The tray holds a drone's battery on the hub's upper plate. Datum: the plate's top face, at its centre; y rearward.
- M3 screws from below at (±55, ±66). Beside the plate's windows, only strips from x = 45 to 59 are solid on each side.
- Pack: 139 x 157 x 43 mm, 1.9 kg, centred at y = 7, on foam pads at x = ±50. A fuse block 18 mm wide stands 14 mm out of its front at x = -43, from 23.3 mm above the plate up. Its leads run across to the plug, no lower than 11 mm.
- Two 20 mm straps round the pack, at y = -25 and 39.
- Power socket, 28 x 12 mm, through tray and plate at (33, -80), with screws 18 mm either side.
- Lid: 148 x 180 mm outside, 1.4 mm wall, landing at 16 mm. It carries none of the pack's weight, but its rear wall may back a stop.
- Four latches, 25 N each, on upright faces at x = ±82, y = ±77.
- 6 g landings: 112 N. 200 a year.

The pack's 112 N must reach the plate's solid strips without bending a thin floor. So two rails, 24 mm wide and 2 mm high, run under the 1.5 mm floor at x = ±50, straight below the pads. Each is cut away for 22 mm at both straps; there the floor bridges the gap, at about 3 MPa in a landing, which is little for PA12.

The strap slots pass the floor at 45°, in line with the straps' pull. They and the latch blocks would need slides in a mould; at 200 a year, printing in PA12 makes the tray in one piece.

A 3 mm wall across the front, up to 28 mm above the plate, stops the pack, with gaps for fuse block and plug. The rear stop stands on the rim. It is only 1.3 mm thick, and leans on the lid's wall, 0.3 mm behind it. Ramped guides, up to 34 mm, lead the pack in past the socket.

The side walls are 5 mm at the corners, 11 mm through the blocks, where the latches pull, and 2 mm between, under a 4 mm rim. A 3 mm lip centres the lid with 0.3 mm of play. Brass inserts in blind bosses take the plate's screws.

The part in build123d (millimetres):

```python
"""Battery tray. z from the upper plate's top face."""

import math
from build123d import *

CLEAR = {2: 2.4, 2.5: 2.9, 3: 3.4, 4: 4.5}
PRINT_PLAY = 0.3
PLUG_AT, PANEL_SCREWS, PANEL_PAD = (33, -80), (-18, 18), (44, 16, 4.5)  # the battery's socket is screwed under the upper plate
CASE = (148, 180)
CASE_CORNER = 5
CASE_WALL = 1.4
TRAY_FOOT = 2
TRAY_FLOOR = 1.5
TRAY_H = 16
TRAY_PROUD = 1
TRAY_WALL = 4
TRAY_LIP = 3
GUARD, GUARD_PROUD = (11, 11), 1.5
BLOCK_AT = 77
BLOCK = (8, 20)
BLOCK_FLUTE = (1.5, 0.8, 9)
LATCH_SCREWS = [(-4, 7.5), (4, 7.5)]
VENT_AT, VENT_Z = 39, 9
TRAY_SCREWS, TRAY_INSERT = [(x, y) for x in (-55, 55) for y in (-66, 66)], (3, 4, 4)  # M3 inserts in blind bosses
PACK, PACK_EDGE, PACK_Y, PACK_PLAY = (139, 157, 43), 8, 7, 1.5  # two stacks of six 8 Ah cells, 0.92 litres
PACK_PAD, PAD_AT, PAD_SQUEEZE, PAD_RAIL = (20, 120, 4), 50, 1.2, (24, 142)  # each pad lies over a rail that stands on the upper plate, and is cut away where the straps pass
BELT_AT = (-25, 39)
BELT_SLOT = (22, 3)
PACK_NOSE_AT = (-43, 17)
GUIDE_AT, GUIDE_W, GUIDE_TOP, GUIDE_RAMP = 59, 8, 34, (5, 6)  # ramps lead the pack in, past the socket
BULKHEAD_T = 3
BULKHEAD_TOP = 28
END_PAD_W = 122
NOSE_GAP, PLUG_GAP = (22, 21), (31, 13)  # where the front wall passes the fuse and the plug: width, and from what height; the plug's gap starts at the floor, so its 13 is not used here
BULKHEAD_RIBS, BULKHEAD_RIB = (-28, -9, 9), (2, 10.5)  # they brace it under the leads
TRAY_WINDOW, TRAY_WINDOW_AT = (68, 60), 36
MAIN_PLUG = (28, 12)
UP, DOWN = (Align.CENTER, Align.CENTER, Align.MIN), (Align.CENTER, Align.CENTER, Align.MAX)
CUT = Mode.SUBTRACT


def facing(point, way):
    """A place whose z points along way."""
    return Location(Plane(point, z_dir=way))


def drilled(d, depth):
    """A hole down from each of the current locations."""
    Cylinder(d / 2, depth, align=DOWN, mode=CUT)


def corners_near(sketch, test):
    return sketch.vertices().filter_by(lambda v: test(v.X, v.Y))


PANEL_HOLES = [(PLUG_AT[0] + x, PLUG_AT[1]) for x in PANEL_SCREWS]


def socket_opening():
    """Through the upper plate and the tray."""
    with BuildSketch() as opening:
        with Locations(PLUG_AT):
            RectangleRounded(MAIN_PLUG[0] + 2 * PRINT_PLAY, MAIN_PLUG[1] + 2 * PRINT_PLAY, 2 + PRINT_PLAY)
    return opening.sketch


def case_plan(grow, z=0):
    with BuildSketch(Plane.XY.offset(z)) as plan:
        Rectangle(CASE[0] + 2 * grow, CASE[1] + 2 * grow)
        chamfer(plan.vertices(), max(CASE_CORNER + 0.6 * grow, 1))
    return plan.sketch


def guard_corners():
    with BuildSketch() as corners:
        with GridLocations(*CASE, 2, 2):
            Rectangle(2 * GUARD[0], 2 * GUARD[1])
    return corners.sketch


def latch_blocks():
    with BuildSketch() as blocks:
        with GridLocations(CASE[0] + BLOCK[0] - 2, 2 * BLOCK_AT, 2, 2):
            Rectangle(BLOCK[0] + 2, BLOCK[1])
        chamfer(corners_near(blocks, lambda x, y: abs(x) > CASE[0] / 2), 3)
    return blocks.sketch


BLOCKS = [Rot(0, 0, a) * Pos(CASE[0] / 2 + BLOCK[0], side * BLOCK_AT) for a in (0, 180) for side in (-1, 1)]  # x outward from each one's face
PACK_Z = TRAY_FOOT + TRAY_FLOOR + PACK_PAD[2] - PAD_SQUEEZE
PACK_STOPS = [PACK_Y + side * (PACK[1] / 2 + PACK_PLAY) for side in (-1, 1)]


def belt_outline(grow):
    """Round the pack, down at 45 degrees from its lower edges, and under the tray's floor; so much larger all round."""
    half, top, knee = PACK[0] / 2, PACK_Z + PACK[2], PACK_Z + PACK_EDGE * (2 - math.sqrt(2))
    foot = half - knee + TRAY_FOOT
    with BuildSketch(Plane.XZ) as outline:
        Polygon((foot, TRAY_FOOT), (half, knee), (half, top), (-half, top), (-half, knee), (-foot, TRAY_FOOT), align=None)
        fillet(corners_near(outline, lambda x, z: abs(x) > half - 0.01), PACK_EDGE)
        fillet(corners_near(outline, lambda x, z: z < TRAY_FOOT + 0.01), TRAY_FLOOR)
        if grow:
            offset(amount=grow)
    return outline.sketch


def front_stop(width, low, plug_from):
    """Across the pack's front face, from that height up, with gaps for its fuse and for the plug."""
    with BuildSketch() as face:
        with Locations((0, low)):
            Rectangle(width, BULKHEAD_TOP - low, align=(Align.CENTER, Align.MIN))
        for x, gap, z in ((PACK_NOSE_AT[0], *NOSE_GAP), (PLUG_AT[0], PLUG_GAP[0], plug_from)):
            with Locations((x, z)):
                RectangleRounded(gap, BULKHEAD_TOP, 1, align=(Align.CENTER, Align.MIN), mode=CUT)
    return face.sketch


floor, front, (stop, rear) = TRAY_FOOT + TRAY_FLOOR, TRAY_WALL - TRAY_PROUD - CASE[1] / 2, PACK_STOPS
with BuildPart() as tray:
    extrude(case_plan(TRAY_PROUD, TRAY_FOOT), TRAY_H - TRAY_FOOT)
    extrude((case_plan(GUARD_PROUD + 0.5) & guard_corners()).moved(Pos(0, 0, TRAY_FOOT)), TRAY_H - TRAY_FOOT)
    extrude(latch_blocks(), TRAY_H)
    with Locations((0, 0, TRAY_H / 2)):
        with GridLocations(CASE[0] + BLOCK[0] - 2, 2 * BLOCK_AT + BLOCK[1], 2, 2):
            Box(BLOCK_FLUTE[0], 2 * BLOCK_FLUTE[1], BLOCK_FLUTE[2], mode=CUT)
    with GridLocations(2 * PAD_AT, 0, 2, 1):
        Box(*PAD_RAIL, TRAY_FOOT, align=UP)
    extrude(case_plan(-CASE_WALL - PRINT_PLAY, TRAY_H), TRAY_LIP)
    extrude(case_plan(TRAY_PROUD - TRAY_WALL, floor), TRAY_H + TRAY_LIP, mode=CUT)
    with BuildSketch(Plane.XY.offset(floor)):  # thinner walls between the corners
        Rectangle(CASE[0] - 2, 2 * BLOCK_AT - BLOCK[1])
        Rectangle(CASE[0] - 2 * GUARD[0], CASE[1] / 2 - 1, align=(Align.CENTER, Align.MIN))
    extrude(amount=TRAY_H - floor - 2, mode=CUT)
    for side in (-1, 1):
        with BuildSketch(Plane.YZ.offset(side * GUIDE_AT)):
            Polygon((front, floor), (stop, floor), (stop, GUIDE_TOP - GUIDE_RAMP[1]), (stop - GUIDE_RAMP[0], GUIDE_TOP), (front, GUIDE_TOP), align=None)
        extrude(amount=GUIDE_W / 2, both=True)
    extrude(Plane.XZ.offset(-stop) * front_stop(2 * GUIDE_AT, floor, floor), BULKHEAD_T, dir=(0, -1, 0))
    with Locations(*[(x, front, floor) for x in BULKHEAD_RIBS]):
        Box(BULKHEAD_RIB[0], stop - front, BULKHEAD_RIB[1] - floor, align=(Align.CENTER, Align.MIN, Align.MIN))
    with Locations((0, rear, TRAY_H)):  # the lid's wall backs this one
        Box(END_PAD_W, CASE[1] / 2 - CASE_WALL - PRINT_PLAY - rear, BULKHEAD_TOP - TRAY_H, align=(Align.CENTER, Align.MIN, Align.MIN))
    with BuildSketch(Plane.XY.offset(TRAY_FOOT)):  # air for the pack
        with GridLocations(0, 2 * TRAY_WINDOW_AT, 1, 2):
            RectangleRounded(*TRAY_WINDOW, 6)
    extrude(amount=TRAY_FLOOR, mode=CUT)
    with BuildPart(mode=CUT):
        for y in BELT_AT:
            extrude((belt_outline(BELT_SLOT[1]) - belt_outline(0)).moved(Pos(0, y)), BELT_SLOT[0] / 2, both=True)
        split(bisect_by=Plane.XY.offset(floor), keep=Keep.BOTTOM)
    with Locations(PLUG_AT):
        Box(*PANEL_PAD, align=UP)
    extrude(socket_opening(), PANEL_PAD[2], mode=CUT)
    with Locations(*[(x, y, PANEL_PAD[2]) for x, y in PANEL_HOLES]):
        drilled(CLEAR[3], PANEL_PAD[2])
    with Locations(*TRAY_SCREWS):
        Cylinder(5, TRAY_INSERT[2] + 1, align=UP)
        Cylinder(TRAY_INSERT[1] / 2, TRAY_INSERT[2] + 0.2, align=UP, mode=CUT)
    with Locations(*[facing((side * VENT_AT, -CASE[1] / 2 - TRAY_PROUD - 3, VENT_Z), (0, -1, 0)) for side in (-1, 1)]):
        Cylinder(5.5, 3, align=DOWN)
        drilled(7, 2)
        drilled(4, 3 + TRAY_WALL)
    with Locations(*[block * facing((0, y, z), (1, 0, 0)) for block in BLOCKS for y, z in LATCH_SCREWS]):
        drilled(1.7, 9.5)

result = tray.part
```
